A robot joint has a gap all round, 4.3 mm high, where its screws are reached with a spanner. This part closes it in use. Heights are from the turning flange's outer face.

- Turning flange: 115.5 mm across, with a step down to 111.9 mm between 1.3 and 2.5 mm.
- Fixed housing: 116 mm across from 8 mm up, with a step of 112 mm between 6.8 and 8 mm.
- A rubber band 1 mm thick goes round the outside from 2.5 to 8 mm and should end level with the housing.
- The flange turns at up to 180°/s, a full turn either way, with no place for grease.
- A fitter must get the part off without taking the joint apart.
- Coolant mist and dust; 4,500 a year.

At 180°/s the rim slides at 0.056 × π = 0.18 m/s, dry. PTFE stands that without grease and bends open easily. The ring is turned from tube, parted off and slit.

The section is an L. A sleeve 1 mm thick, 112 mm in the bore, bridges the gap and sits on the housing's step. That leaves exactly the rubber's thickness outside it. At the bottom a foot 1 mm high reaches out to 115.5 mm and gives the rubber a ledge.

The foot runs in the flange's step with 0.05 mm of play on the radius and 0.2 mm below, so the flange turns freely while the path for dust stays narrow.

One 0.4 mm slit lets the fitter spread the ring and lift it off sideways. The rubber band holds it shut.

The model, in CadQuery:

```python
"""Large slide ring."""

import cadquery as cq

PORT_STEP = 0.5
RING_T = 1
RING_SEAT_H = 1.2
RING_PLAY = 0.2
RING_SLIT = 0.4

r, flange_t, face_z = 58, 2.5, 8
flange_r = r - PORT_STEP / 2
ring_seat_r = r - 2 * RING_T
rebate_z = flange_t - RING_SEAT_H  # the step in a flange's rim in which the slide ring runs

bore_r, sleeve_r, foot_z = ring_seat_r, ring_seat_r + RING_T, rebate_z + RING_PLAY
ring = (
    cq.Workplane("XZ")
    .polyline([(bore_r, foot_z), (flange_r, foot_z), (flange_r, flange_t), (sleeve_r, flange_t), (sleeve_r, face_z), (bore_r, face_z)])
    .close()
    .revolve(360, (0, 0), (0, 1))
)
slit = cq.Workplane("XY").center(-r, 0).box(10, RING_SLIT, face_z, centered=(True, True, False))

result = ring.cut(slit)
```
